In six of a stator's twelve slots, coils of two different phases lie side by side, with the full 560 V between them. Design a piece that closes such a slot at the bore and keeps the two coils apart.

Measure from the shaft axis along the middle of a tooth. Teeth are 30° apart and 7 mm wide. Their shoes slope from 28.3 mm at the flank to a tip at 27 mm, 5.7 mm off the middle, and are covered by a 0.25 mm liner. The slot mouth is 3 mm wide. The first turns begin at 29.6 mm. Between the coils the narrowest gap is 1.8 mm. In the middle of the slot the lined floor lies about 40.6 mm from the axis. At both ends of the stack an insulator's wall, 8.2 mm wide and 7.4 mm high, stands on each tooth between 27.2 and 29.55 mm.

The stack is 64 mm long, and the end turns rise 9 mm beyond it. The piece is slid in lengthwise after winding, then varnished. It sees 144 °C. 18,000 a year.

One section from end to end, slid in lengthwise: that is an extruded profile, sawn to length. PPSU insulates and keeps its shape at 144 °C.

The head fills the room between the lined shoes and the first turns. It has 0.08 mm of play on both, enough to slide in and little enough for varnish to fill. Its sloping flanks rest on the shoes, so it cannot fall into the bore. Its back holds the first turns of both coils. The head begins 4.25 mm off the middle of each tooth, so it slides past the insulators' walls with 0.15 mm to spare.

From the head a web 0.8 mm thick runs outward between the coils. The gap there is 1.8 mm, so about 0.5 mm is left on each side for wires that bulge. The web ends 40.3 mm from the axis, 0.3 mm short of the floor.

At 77 mm the wedge stands 6.5 mm out of each end of the stack, so the phases are still parted where the coils turn over the teeth.

The model, in CadQuery:

```python
"""Phase wedge. Closes a slot in which two phases meet, and stands between them."""

import math
import cadquery as cq

CORE_DRAFT = 1.8
SLOTS = 12
SHEET_T = 0.35  # over its varnish
SHEETS = 183
STACK_L = SHEETS * SHEET_T  # the stack is held to this length within 0.25, by a sheet more or less
TOOTH_W = 7
SHOE_AT = 28.3
SHOE_TIP_AT = 27
SLOT_OPENING = 3
LINER_T = 0.25
WEDGE_OUT = 6.5
WEDGE_BACK = (4.25, 5.8)  # it bears on a coil from and to so far from the middle of the tooth
WEDGE_PLAY = 0.08
WEDGE_WEB = (0.8, 40.3)  # thickness, radius of its end
COIL_AT = 29.6


def lean(depth, degrees=CORE_DRAFT):
    return depth * math.tan(math.radians(degrees))


def mirrored(half):
    return [*half, *[(x, -y) for x, y in reversed(half) if abs(y) > 1e-9]]


HALF_SLOT = 180 / SLOTS


def beside_tooth(u, v):
    """A point u along a tooth and v off its middle, seen from the slot beside it, which lies along x."""
    a = math.radians(HALF_SLOT)
    return (u * math.cos(a) + v * math.sin(a), v * math.cos(a) - u * math.sin(a))


SHOE_W = 2 * (lean(SHOE_TIP_AT, HALF_SLOT) - SLOT_OPENING / 2 / math.cos(math.radians(HALF_SLOT)))
WEDGE_L = STACK_L + 2 * WEDGE_OUT


def wedge_section(web):
    """Fills the slot's mouth, from the lips of the liner to the first turns of both coils. With a web, it parts the coils down to the yoke."""
    flank = (SHOE_AT - SHOE_TIP_AT) / (SHOE_W - TOOTH_W) * 2
    on_lip = lambda v: beside_tooth(SHOE_AT - (v - TOOTH_W / 2) * flank + (LINER_T + WEDGE_PLAY) * math.hypot(1, flank), v)
    back, (thickness, end) = COIL_AT - WEDGE_PLAY, WEDGE_WEB
    half = [on_lip(SHOE_W / 2 + 0.5), on_lip(WEDGE_BACK[0]), *(beside_tooth(back, v) for v in WEDGE_BACK)]
    root = half[-1][0] + 0.5
    points = mirrored([*half, (root, -thickness / 2), (end, -thickness / 2)] if web else half)
    return cq.Sketch().polygon([*points, points[0]]).vertices().fillet(0.2).reset()


wedge = cq.Workplane("XY").placeSketch(wedge_section(web=True)).extrude(WEDGE_L / 2, both=True)

result = wedge
```
